The front axle beam of a low transport robot joins two casters and rocks on a central pivot. One per robot, 300 a year.

Datum: floor and centre line. The beam's middle plane lies over the casters' swivel axes.
- Pivot: a 54 mm steel boss, to be joined to the beam, at 80 mm height.
- Casters: 250 mm each side, on steel pads whose tops are at 108 mm and which start 208 mm from centre. Below 78 mm height each caster sweeps a 72 mm radius.
- Two fixed 25 mm pins, 95.5 mm each side at pivot height, must stop the beam at 3 degrees each way.
- An electronics box hangs above: underside at 118 mm, reaching 113 mm each side. The floor plate's top is at 30 mm.
- Each caster carries up to 3.7 kN. A 5 mm floor step pushes it back with 2.15 kN.

A step in the floor stresses the beam more than the weight does. Beside each pad the beam is 34 mm deep. The 2.15 kN push acts 120 mm below the middle of that section: 258 N m. In a 20 mm plate this gives about 80 MPa of shear; a 12 mm plate would see about 200, close to yield. At the stop holes, where 32 mm of height is left, the push bends the plate sideways with about 160 MPa.

So the beam is one laser-cut plate of S355, 20 mm thick and 600 mm long. It stays low under the electronics box, with its top at 108 to 114 mm, and keeps 2.6 mm of air at full tilt. Outside the box it rises to 142 mm over the pads. Its belly climbs from 46 to 108 mm to clear the swinging casters.

Two 35 mm holes surround the stop pins; 5 mm of play at 95.5 mm is 3 degrees. The boss is welded into a 54.4 mm hole.

The part in FreeCAD (millimetres):

```python
"""Front beam, drawn as seen from the front: x runs across from the centre line, y is the height over the floor, and z = 0 is the rear face."""

import math
import FreeCAD as App
import Part
from FreeCAD import Vector

CASTER_Y = 250
FRONT_PIVOT_Z = 80
BEAM_HUB_R = 42
BEAM_END_Y = 300
FRONT_BEAM_T, FRONT_BEAM_TOP, FRONT_BEAM_TIP = 20, 142, 124  # 20 x 34 beside the pads, against a castor's twist
FRONT_BEAM_WAIST, FRONT_BEAM_KNEE = (114, 46), (125, 108, 170)  # low under the electronics box: top at the pivot, belly; distance from centre and top at the knee, distance from centre where it has risen
BOSS_D = 54
STOP_ARM = 95.5
STOP_HOLE = 35
WELD_FIT = 0.4
CASTER_H = 100
PAD_IN = 42
PAD_T = 8
PAD_TOP = CASTER_H + PAD_T
SIDES = (1, -1)  # left, right


def holes(points, d):
    """Cutters for round holes through the beam."""
    return [Part.makeCylinder(d / 2, FRONT_BEAM_T, Vector(x, y, 0)) for x, y in points]


def round_off(solid, points, r):
    edges = [e for e in solid.Edges if e.BoundBox.ZLength > FRONT_BEAM_T / 2
             and any(math.dist((e.CenterOfMass.x, e.CenterOfMass.y), p) < 0.01 for p in points)]
    return solid.makeFillet(r, edges)


(waist, belly), (knee_y, knee_z, risen_y) = FRONT_BEAM_WAIST, FRONT_BEAM_KNEE
half = [(BEAM_HUB_R, FRONT_PIVOT_Z - BEAM_HUB_R), (knee_y, belly), (CASTER_Y - PAD_IN - 10, PAD_TOP), (BEAM_END_Y, PAD_TOP), (BEAM_END_Y, FRONT_BEAM_TIP),
        (CASTER_Y - PAD_IN + 10, FRONT_BEAM_TOP), (risen_y, FRONT_BEAM_TOP), (knee_y, knee_z), (BOSS_D / 2, waist)]
points = half + [(-x, y) for x, y in half[::-1]]
outline = Part.makePolygon([Vector(x, y, 0) for x, y in points + points[:1]])
beam = Part.Face(outline).extrude(Vector(0, 0, FRONT_BEAM_T))
beam = round_off(beam, [(k * x, y) for k in SIDES for x, y in half if (x, y) != (BEAM_END_Y, PAD_TOP)], 12)
beam = beam.cut(holes([(0, FRONT_PIVOT_Z)], BOSS_D + WELD_FIT))
beam = beam.cut(holes([(k * STOP_ARM, FRONT_PIVOT_Z) for k in SIDES], STOP_HOLE))

result = beam
Part.show(result)
```
